- Last gear of a rover's gearbox: it turns the shaft that drives both axles, at 3.6:1 from a 20-tooth pinion.
- 60 a year, in a closed, greased case.
- Datum: the face of the output shaft's 12.5 mm collar, against which the gear sits. Distances run away from the collar.
- Shaft: 9.98 mm across up to 15.6 mm, with a 3 mm cross hole at 4.0 mm.
- Pinion: module 0.6, 20 degrees, hardened; axis 27.6 mm away; teeth from 7.0 to 14.0 mm.
- Another gear, of 14.1 mm radius, turns on the pinion's shaft, from 0.2 mm toward the collar's side.
- The case leaves a radius of 23 mm.
- Torque: up to 1.5 N m both ways, at 820 rpm. All drive and braking pass through it, so it must not slip.

3.6 x 20 gives 72 teeth, and (20 + 72) x 0.3 = 27.6 mm agrees with the centres. The tips reach 22.2 mm, 0.8 inside the case. That would foul the other gear if both lay in one plane, so the teeth sit at the far end, from 8 to 13 mm.

A 16 mm hub joins them to the collar. It also puts the cross pin at 4 mm, where the drill meets plain hub and no teeth.

The pin holds by shape, since a slipping gear would lose the brake too. At 1.5 N m each of its two sections carries 1,500/10 = 150 N, or 21 MPa in shear. The hub's hole is 2.98 mm, so a 3 mm pin stays put.

Tooth force is 1,500/21.6 = 69 N. Over 5 mm of face that bends a tooth with about 55 MPa, modest for 42CrMo4. The blank is turned and reamed from bar, then hobbed.

The part in FreeCAD (millimetres):

```python
"""Centre wheel. The collar's face lies at z = 2.7, and the brief's distances run from there toward -z."""

import math
import FreeCAD as App
import Part
from FreeCAD import Vector

PIN_GRIP = 0.02
MODULE = 0.6
CENTRE_Z = 72
WHEEL_W = 5
OUTPUT_D = 10
CENTRE_FROM = -10.3
CENTRE_TO = 2.7
CENTRE_HUB_D = 16
CENTRE_PIN = -1.3
X = Vector(1, 0, 0)


def polar(r, degrees):
    return r * math.cos(math.radians(degrees)), r * math.sin(math.radians(degrees))


def flank(module, teeth, backlash, root, tip):
    """One involute flank from root to tip, as (radius, angle from the middle of the tooth)."""
    pitch = module * teeth / 2
    base = pitch * math.cos(math.radians(20))
    involute = lambda r: math.sqrt(max(r * r - base * base, 0)) / base - math.acos(min(base / r, 1))
    half = (math.pi * module / 2 - backlash) / 2 / pitch + involute(pitch)
    start = max(base, pitch - root)
    radii = [pitch - root] * (base > pitch - root) + [start + (pitch + tip - start) * k / 3 for k in range(4)]
    return [(r, math.degrees(half - involute(r))) for r in radii]


def spur_teeth(teeth, z):
    side = flank(MODULE, teeth, 0.05, 1.25 * MODULE, MODULE)
    tooth = [(r, -a) for r, a in side] + side[::-1]  # each flank in three facets
    points = [Vector(*polar(r, a + 360 * k / teeth), z) for k in range(teeth) for r, a in tooth]
    return Part.Face(Part.makePolygon(points + points[:1]))


hub = Part.makeCylinder(CENTRE_HUB_D / 2, CENTRE_TO - CENTRE_FROM, Vector(0, 0, CENTRE_FROM))
hub = hub.makeChamfer(0.5, [e for e in hub.Edges if e.CenterOfMass.z > CENTRE_TO - 0.01])

wheel = hub.fuse(spur_teeth(CENTRE_Z, CENTRE_FROM).extrude(Vector(0, 0, WHEEL_W))).removeSplitter()
wheel = wheel.cut(Part.makeCylinder(OUTPUT_D / 2, CENTRE_TO - CENTRE_FROM + 2, Vector(0, 0, CENTRE_FROM - 1)))
wheel = wheel.cut(Part.makeCylinder((3 - PIN_GRIP) / 2, CENTRE_HUB_D, Vector(-CENTRE_HUB_D / 2, 0, CENTRE_PIN), X))

result = wheel
Part.show(result)
```
